In the elbow of a desktop robot arm, a chain sprocket turns the next link's hub through this shaft. Distances run along the axis from the inner end of the hub's bore.

- Hub: 6061-T6 (yield 276 MPa), bore 10 mm, from 0 to 31.
- Retaining ring, turning with the hub: bore 10.2, from 31.3 to 34.3.
- Sprocket: steel C45, bore 10, from 40.5 to 58.5; the chain pulls at 44.7.
- Hub and sprocket each have a keyway 3 mm wide, its floor 6.4 from the axis, over their full length and in line. Set screws press inward there at 18 and 53.7.
- Walls close the space at -0.5 and 59.7.
- Torque is 12 Nm rated, 17 peak and 20 when a brake drops, in both directions. The chain then pulls 1,113 N.
- Indoors, dry, under a cover.
- 200 a year.

The worst section is the hub's mouth, 13.7 mm from the chain's pull. There 1,113 N gives 15.3 Nm of bending, 157 MPa, and 20 Nm of torque gives 102 MPa of shear: about 237 MPa combined. I keep that section fully round. One keyway ends at 29.5, inside the hub, and the other starts at 41, inside the sprocket.

Heat-treated 42CrMo4 yields at well over twice that stress. The shaft is turned from bar to 9.98 mm, a close sliding fit in both bores, and is 58 mm long. The keyways are then milled in line, with floors 3.2 from the axis, so that a key 3 high stands 0.2 short of the hub's floor.

The keyways differ in length. In the aluminium hub a 28 mm key bears on 25 x 1.2 mm, 133 MPa at 20 Nm; a 16 mm key would press at 256, close to yield. In the steel sprocket 16 mm is enough.

The part in FreeCAD (millimetres):

```python
"""J3 shaft. It lies along z, with the inner end of the hub's bore at z = -2: add 2 to z for the brief's distances."""

import FreeCAD as App
import Part
from FreeCAD import Vector

X = Vector(1, 0, 0)
Z = Vector(0, 0, 1)

LEAD_IN = 0.5
SLIDE = 0.02
# DIN 6885 A: w, length, floor; floor: the keyway's floor, from the axis
J3_SHAFT_D, SPROCKET_KEY, ELBOW_KEY = 10, (3, 16, 3.2), (3, 28, 3.2)  # the long key bears in aluminium
ELBOW_PILOT_H = 2
J3_SHAFT_END = 56
J3_KEYS = {ELBOW_KEY: 13.5, SPROCKET_KEY: 47}
J3_SHAFT_R = (J3_SHAFT_D - SLIDE) / 2
J3_SHAFT_PROFILE = [
    (0, -ELBOW_PILOT_H),
    (J3_SHAFT_R - LEAD_IN, -ELBOW_PILOT_H),
    (J3_SHAFT_R, -ELBOW_PILOT_H + LEAD_IN),
    (J3_SHAFT_R, J3_SHAFT_END - LEAD_IN),
    (J3_SHAFT_R - LEAD_IN, J3_SHAFT_END),
    (0, J3_SHAFT_END),
]


def turn(profile):
    points = [Vector(r, 0, z) for r, z in profile]
    section = Part.Face(Part.makePolygon(points + points[:1]))
    return section.revolve(Vector(0, 0, 0), Z, 360)


def shaft_keyway(key, z):
    """Where a key lies on a shaft along z, with its back toward x."""
    w, length, floor = key
    r = w / 2
    low, high = z - length / 2, z + length / 2
    a, b = Vector(floor, -r, low + r), Vector(floor, r, low + r)
    c, d = Vector(floor, r, high - r), Vector(floor, -r, high - r)
    slot = Part.Wire([
        Part.Arc(a, Vector(floor, 0, low), b).toShape(),
        Part.LineSegment(b, c).toShape(),
        Part.Arc(c, Vector(floor, 0, high), d).toShape(),
        Part.LineSegment(d, a).toShape(),
    ])
    return Part.Face(slot).extrude(X * w)


shaft = turn(J3_SHAFT_PROFILE)
for key, z in J3_KEYS.items():
    shaft = shaft.cut(shaft_keyway(key, z))

result = shaft
Part.show(result)
```
